- The long arm of a small robot, waved fore and aft by a shoulder servo.
- Datum: the shoulder axis; x along the arm.
- It is fixed to the outer face of a nylon servo horn. The horn's arm is 7 mm wide and runs to x = 18.5, with pilot holes for 1.2 mm tapping screws at x = 9, 12.5 and 16.
- The horn's centre screw, head 4 mm, must go in from outside with the arm already on the horn.
- Reach: at least 90 mm from the axis. Above 125 mm the robot gets too tall.
- Loads: 10 g at the tip; 0.15 N m if the tip is blocked.
- It must be light, since the servo holds it up.
- Ten a year, with no moulds.

Light and straight means tube. I saw it from ABS tube, 10 mm across with a 2 mm wall, 111 mm long, from x = −6 to 105. That weighs about 6 g. With the tip blocked the bending at the outer screw is some 130 N mm, under 2 MPa.

A round tube would rock on the horn, so a flat 0.5 mm deep is milled from x = −3.6 to 18.6, the length of the horn's arm. It leaves 1.5 mm of wall.

The screws clamp only this inner wall, since a screw through both walls would squash the tube. Their heads go in through 3 mm holes in the outer wall. I use the pilot holes at 9 and 16, the widest pair: 7 mm apart they see about 20 N each at stall. A 4.5 mm hole right through at the axis lets the centre screw and its driver pass.

CAD program (build123d, mm):

```python
"""Stick. Along x, with the origin where the shoulder axis crosses it; the horn's seat faces -z."""

from build123d import *

HUB_D = 7
HORN_L = 18.5
HORN_HOLES = (9, 12.5, 16)
TINY_CLEAR = 1.3
STICK_D = 10
STICK_UP = 106  # the very tip, on the cap of the end plug
STICK_WALL, STICK_DOWN, STICK_FLAT = 2, 6, 0.5
STICK_SEAT = (-HUB_D / 2 - 0.1, HORN_L + 0.1)
STICK_SCREWS, STICK_SCREW_ACCESS = (HORN_HOLES[0], HORN_HOLES[2]), 3
STICK_ACCESS = 4.5  # for the horn's screw and its driver
STICK_PLUG_T = 1  # cap of the bought plug that closes the tube's far end

with BuildPart() as stick:
    with BuildSketch(Plane.YZ.offset(-STICK_DOWN)):
        Circle(STICK_D / 2)
        Circle(STICK_D / 2 - STICK_WALL, mode=Mode.SUBTRACT)
    extrude(amount=STICK_DOWN + STICK_UP - STICK_PLUG_T)
    with Locations((STICK_SEAT[0], 0, STICK_FLAT - STICK_D / 2)):
        Box(STICK_SEAT[1] - STICK_SEAT[0], STICK_D, STICK_FLAT, align=(Align.MIN, Align.CENTER, Align.MAX), mode=Mode.SUBTRACT)
    Cylinder(STICK_ACCESS / 2, STICK_D, mode=Mode.SUBTRACT)
    with Locations(*[(r, 0, STICK_D / 2) for r in STICK_SCREWS]):
        CounterBoreHole(TINY_CLEAR / 2, STICK_SCREW_ACCESS / 2, STICK_D - STICK_WALL)

result = stick.part
```
